- One of two soft rests under the middle runner of a wire stillage, on top of a robot that carries it.
- It lies on a flat, painted steel plate, 108 x 84 mm, with the runner along the 108 mm side.
- Four corner rests on plates at the same height stand 10 mm tall. This one must be 2 mm lower, so that the stillage settles on its corners first and reaches the middle only as the corners sag.
- Load: up to 2.5 kN, straight down, put on and taken off many times a day; some sideways push when the robot brakes.
- The stillages hold machined parts, and cutting oil drips from them.
- Yearly need: 400.

Oil decides the material. Natural rubber would swell and soften under dripping cutting oil, so I take nitrile rubber, NBR. Dry, it also grips the steel runner when the robot brakes. A film of oil takes away much of that grip, so I don't count on it: braking must be tried with oily pads and runners before the robot carries stillages among people.

The height is set by the corner rests: 10 less 2 makes 8 mm, a sheet thickness that can be die-cut. At 400 a year a simple knife tool is enough, while a mould would buy nothing on a flat pad.

In plan it is 60 x 64 mm. That spreads 2.5 kN to 0.65 MPa, which is gentle for rubber of this thickness, and leaves steel showing all round for placing it. The corners have an 8 mm radius, because a square corner is where a bonded pad starts to peel. It is bonded to the plate over its whole face, so there are no screw heads to mark the runner as the rubber squashes.

CAD program (CadQuery, mm):

```python
"""Block pad."""

import cadquery as cq

BLOCK_PAD, PAD_T = (60, 64), 10
BLOCK_PAD_T = PAD_T - 2  # a stillage stands on the corners first, and on all six pads from half load


def flat_plate(length, width, thickness, radius):
    return (
        cq.Workplane("XY")
        .box(length, width, thickness, centered=(True, True, False))
        .edges("|Z")
        .fillet(radius)
    )


result = flat_plate(*BLOCK_PAD, BLOCK_PAD_T, 8)
```
